- Carries the magnet by which a prosthetic knee reads its angle.
- The magnet is a neodymium disc, 6 mm across and 2.5 mm thick, magnetised across its diameter.
- It sits in the end of a hardened steel axle of 12 mm, in a flat-bottomed bore 8.5 mm wide and 4.5 mm deep. Datum: the axle's end face.
- The sensor's board stands 2.5 mm outside the datum, on the axle's axis. Nothing may project that far.
- The steel round the magnet must not short its field.
- The magnet turns with the axle through 135 degrees and must not shift in its seat. There is no load but its own weight and the shocks of walking.
- Needed: 2,000 a year.

Steel touching the magnet's rim would draw its field round through the axle and away from the sensor. The part is therefore a non-magnetic spacer. Brass C360 is non-magnetic, cuts cleanly and bonds well.

The outside is 8.4 mm, which leaves 0.05 mm all round for adhesive in the axle's bore. The pocket is 6.1 mm wide and 2.5 mm deep, so the magnet lies flush with the axle's end, as near the sensor as it can without standing out. That leaves 1.15 mm of brass round the magnet and 2 mm under it.

A 0.4 mm chamfer at the foot leads the cup into the bore. Outside and pocket are turned from bar in one chucking, which keeps the magnet central, and the cup is parted off.

The part in CadQuery (millimetres):

```python
"""Magnet cup."""

import cadquery as cq

BOND = 0.1  # epoxy line
MAGNET_D, MAGNET_H, CUP_D, CUP_H = 6, 2.5, 8.4, 4.5  # the brass cup keeps the steel axle from shorting the magnet's field

cup = (
    cq.Workplane("XY")
    .circle(CUP_D / 2)
    .extrude(-CUP_H)
    .faces("<Z")
    .chamfer(0.4)
    .faces(">Z")
    .workplane()
    .hole(MAGNET_D + BOND, MAGNET_H)
)

result = cup
```
